The tilting part of a soldering head needs a curved track centred on the iron's working tip. Datum: that centre, with angles from the iron's axis.

- The iron's base plate bolts to the front with four M4 screws on a 20 x 20 mm square, centred at radius 200. A curved shoulder on it, radius 184.96, locates this part's inner edge.
- Behind lies a fixed hanger with a concentric rib 6.96 mm wide, 1.5 mm high and 30 mm long at radius 200, its middle behind the key's. Its outer shoulder is at 215.2.
- A key clamps from the front: 10.25 mm wide, 5 mm thick, end centres 6° apart on radius 200, held by two M4 screws from behind. It must pass under the base plate.
- Lean: upright to at least 15°. The setter must be able to reverse the direction.
- Load: 10 N at the centre, any direction.
- Keep it light. 800 a year.

Key, screws and rib all run on the 200 mm radius, so one stepped track serves them. From the front, a recess 10.5 mm wide and 5.5 mm deep takes the key and leaves it 0.5 mm below the surface. A 5 mm slot lets the screws through. On the back, a groove 7 mm wide and 1.7 mm deep runs on the rib with 0.04 mm of play.

The plate is milled from 8 mm 6061-T6 and anodised. Outside the groove, the key squeezes the remaining ledges straight against the hanger.

The recess gives 20.2° of travel, from 0.7° past upright to 19.5°. The four tapped holes are repeated 18.8° along the arc, symmetrically about the slot, so the base can be moved there to lean the other way. The band is 30 mm wide. About 1.7 mm of flat remains between the recess's broken edge and the nearest countersinks.

The model, in build123d:

```python
"""Arc plate. Origin on the back, in the middle of the base's four holes."""

import math
from build123d import *

BREAK = 0.3  # edge break
PITCH = {2: 0.4, 2.5: 0.45, 3: 0.5, 4: 0.7}
MOUTH = 1.25  # countersink of a tapped hole, in diameters
RUN_ON = 3  # pitches that a blind hole is drilled past its thread
DRILL_POINT = 118
ARC_R, ARC_W, ARC_T = 200, 30, 8  # thickness
PATTERN = 20
SPARE_ANGLE = 18.8  # the same four holes again, for mounting the other way round
ARC_HALF, ARC_NOSE = 16.8, 9
RECESS_W, RECESS_DEPTH, SLOT_W = 10.5, 5.5, 5  # a key of the thickest sheet passes under the base plate
KEY_HALF = 3
RIB_W = 7
GROOVE_DEPTH = 1.7
GROOVE_PAST = 1.5
TILT = 19.5
TOP = (Align.CENTER, Align.CENTER, Align.MAX)


def polar(r, angle):
    return r * math.cos(math.radians(angle)), r * math.sin(math.radians(angle))


def on_arc(angle, out=0, across=0):
    """A point of the arc plate, so many degrees left of the iron, from the middle of the base's hole pattern."""
    (x, y), (u, v) = polar(ARC_R + out, 90 + angle), polar(across, angle)
    return x + u, y + v - ARC_R


def grid(w, h, x=0, y=0):
    return [(x + i * w / 2, y + j * h / 2) for i, j in ((-1, -1), (1, -1), (1, 1), (-1, 1))]


ARC_HOLES = [on_arc(a, out, across) for a in (0, SPARE_ANGLE) for across, out in grid(PATTERN, PATTERN)]
ARC_SLOT = (SPARE_ANGLE - TILT - KEY_HALF, TILT + KEY_HALF)


def at_height(z, points):
    return [(x, y, z) for x, y in points]


def point_of(d):
    return d / 2 / math.tan(math.radians(DRILL_POINT / 2))


def bore(d, depth):
    Cylinder(d / 2, depth, align=TOP, mode=Mode.SUBTRACT)


def countersink(d):
    Cone(0, d / 2, d / 2, align=TOP, mode=Mode.SUBTRACT)


def drilled(d, depth):
    bore(d, depth)
    with Locations((0, 0, -depth)):
        Cone(0, d / 2, point_of(d), align=TOP, mode=Mode.SUBTRACT)


def tapped(m, depth, blind=False):
    bore(m, depth)
    countersink(MOUTH * m)
    if blind:
        drilled(m - PITCH[m], depth + RUN_ON * PITCH[m])


def arc_slot(width, start, end):
    SlotArc(Edge.make_three_point_arc(on_arc(start), on_arc((start + end) / 2), on_arc(end)), width)


mid, edge = SPARE_ANGLE / 2, ARC_W / 2
corner = ARC_HALF - math.degrees(ARC_NOSE / ARC_R)
with BuildPart() as part:
    with BuildSketch():
        with BuildLine():
            for s in (-1, 1):
                ThreePointArc(on_arc(mid - corner, s * edge), on_arc(mid, s * edge), on_arc(mid + corner, s * edge))
                ThreePointArc(on_arc(mid + s * corner, -edge), on_arc(mid + s * ARC_HALF), on_arc(mid + s * corner, edge))
        make_face()
    extrude(amount=ARC_T)
    with BuildSketch(Plane.XY.offset(ARC_T)):
        arc_slot(RECESS_W, *ARC_SLOT)
    extrude(amount=-RECESS_DEPTH, mode=Mode.SUBTRACT)
    with BuildSketch():
        arc_slot(RIB_W, ARC_SLOT[0] - GROOVE_PAST, ARC_SLOT[1] + GROOVE_PAST)
    extrude(amount=GROOVE_DEPTH, mode=Mode.SUBTRACT)
    faces = part.faces().sort_by(Axis.Z)
    chamfer(faces[0].edges() + faces[-1].edges(), BREAK)
    with BuildSketch():
        arc_slot(SLOT_W, *ARC_SLOT)
    extrude(amount=ARC_T, mode=Mode.SUBTRACT)
    with Locations(*at_height(ARC_T, ARC_HOLES)):
        tapped(4, ARC_T)

result = part.part
```
